Two shock absorbers need a rigid seat on top of a rotary actuator. Take the datum where the axis meets the body's top face: X along the body, Y across, Z up.

The absorbers are M8 x 1, 40.8 mm long, at X ±40 and Z 5.5, pointing to +Y with their noses at Y -10. They are threaded from 2.4 to 35.6 mm behind the nose. Each is screwed 2.1 mm in or out to trim the stroke, then locked by a nut 10 mm across flats from behind. Fitters must be able to draw them out backwards.

The body offers M5 threads at (±30, -13.5); use screws with 8 mm heads, 5 mm high. A fixed ring of radius 23 stands round the axis, and a stop arm sweeps the +Y side down to the absorber noses. The arm is narrower beside the M5 threads: at X ±30 its flank comes down to Y -9.3 at the widest trim. A tool turns above Z 13. Keep within X ±52 and Y -45.

Each absorber pushes back with about 95 N. 2,000 a year, indoors.

One bar carries both absorbers, so their spacing is set in a single clamping on the mill. 6061-T6 is ample for 95 N and is anodised.

The bar is 92 mm long, 14 mm thick and 12.5 mm high, which passes under the tool by 0.5 mm. Its back lies at Y -33.5. The M8 x 1 threads run right through, so each absorber has 14 mm of thread at every trim setting and leaves backwards once its nut is off.

Two lugs reach forward to the body's threads. They are only 6 mm high: a 5 mm screw head then ends at Z 11. On a full-height lug it would end at 17.5 and hit the tool. The lugs are rounded to 4 mm radius, the same as the heads, to leave the arm its room.

The front is hollowed to a 23.2 mm radius, 0.2 mm clear of the fixed ring. This lets the bar sit close to the screws and keeps the overhang short.

CAD program (CadQuery, mm):

```python
"""Absorber holder."""

import math
import cadquery as cq

CLEAR = {2.5: 2.9, 3: 3.4, 4: 4.3, 5: 5.5}
SIDES = (1, -1)
BODY_L = 73
BODY_EDGE = 0.5
MOUNT_X = 30
TOP_HOLE_Y = 13.5
COVER_T = 9.5
HOLDER_L, HOLDER_H = BODY_L + 2 * COVER_T, 12.5
HOLDER_BACK, HOLDER_FRONT, HOLDER_STEP, HOLDER_RELIEF_R = -33.5, -19.5, -18, 23.2
LUG_R, LUG_H, LUG_ROOT_X, LUG_BLEND = 4, 6, 21.8, 1.8
ABSORBER_X = 40
ABSORBER_Z = 5.5
ABSORBER_M = 8
ABSORBER_HOLES = [(s * ABSORBER_X, ABSORBER_Z) for s in SIDES]

body = (
    cq.Workplane("XY", origin=(0, HOLDER_BACK, 0))
    .box(HOLDER_L, HOLDER_FRONT - HOLDER_BACK, HOLDER_H, centered=(True, False, False))
    .edges("|Z")
    .fillet(BODY_EDGE)
)

root = (LUG_ROOT_X - MOUNT_X, HOLDER_FRONT + TOP_HOLE_Y)
touch_angle = math.atan2(root[1], root[0]) - math.acos(LUG_R / math.hypot(*root))
touch = (LUG_R * math.cos(touch_angle), LUG_R * math.sin(touch_angle))
lug = (
    cq.Workplane("XY", origin=(MOUNT_X, -TOP_HOLE_Y, 0))
    .moveTo(*root)
    .lineTo(LUG_R, root[1])
    .lineTo(LUG_R, 0)
    .threePointArc((0, LUG_R), touch)
    .close()
    .extrude(HOLDER_H)
)

holder = (
    body.union(lug)
    .union(lug.mirror("YZ"))
    .edges("|Z")
    .edges(
        cq.selectors.BoxSelector(
            (-ABSORBER_X, HOLDER_FRONT - 0.01, 0),
            (ABSORBER_X, HOLDER_FRONT + 0.01, HOLDER_H),
        )
    )
    .fillet(LUG_BLEND)
)

relief = cq.Workplane("XY").circle(HOLDER_RELIEF_R).extrude(HOLDER_H)
step = cq.Workplane("XY", origin=(0, HOLDER_STEP, LUG_H)).box(
    2 * ABSORBER_X, -HOLDER_STEP, HOLDER_H - LUG_H, centered=(True, False, False)
)
mount_holes = (
    cq.Workplane("XY")
    .pushPoints([(s * MOUNT_X, -TOP_HOLE_Y) for s in SIDES])
    .circle(CLEAR[5] / 2)
    .extrude(HOLDER_H)
)
absorber_holes = (
    cq.Workplane("XZ", origin=(0, HOLDER_BACK, 0))
    .pushPoints(ABSORBER_HOLES)
    .circle(ABSORBER_M / 2)
    .extrude(HOLDER_BACK - HOLDER_FRONT)
)

result = holder.cut(relief).cut(step).cut(mount_holes).cut(absorber_holes)
```
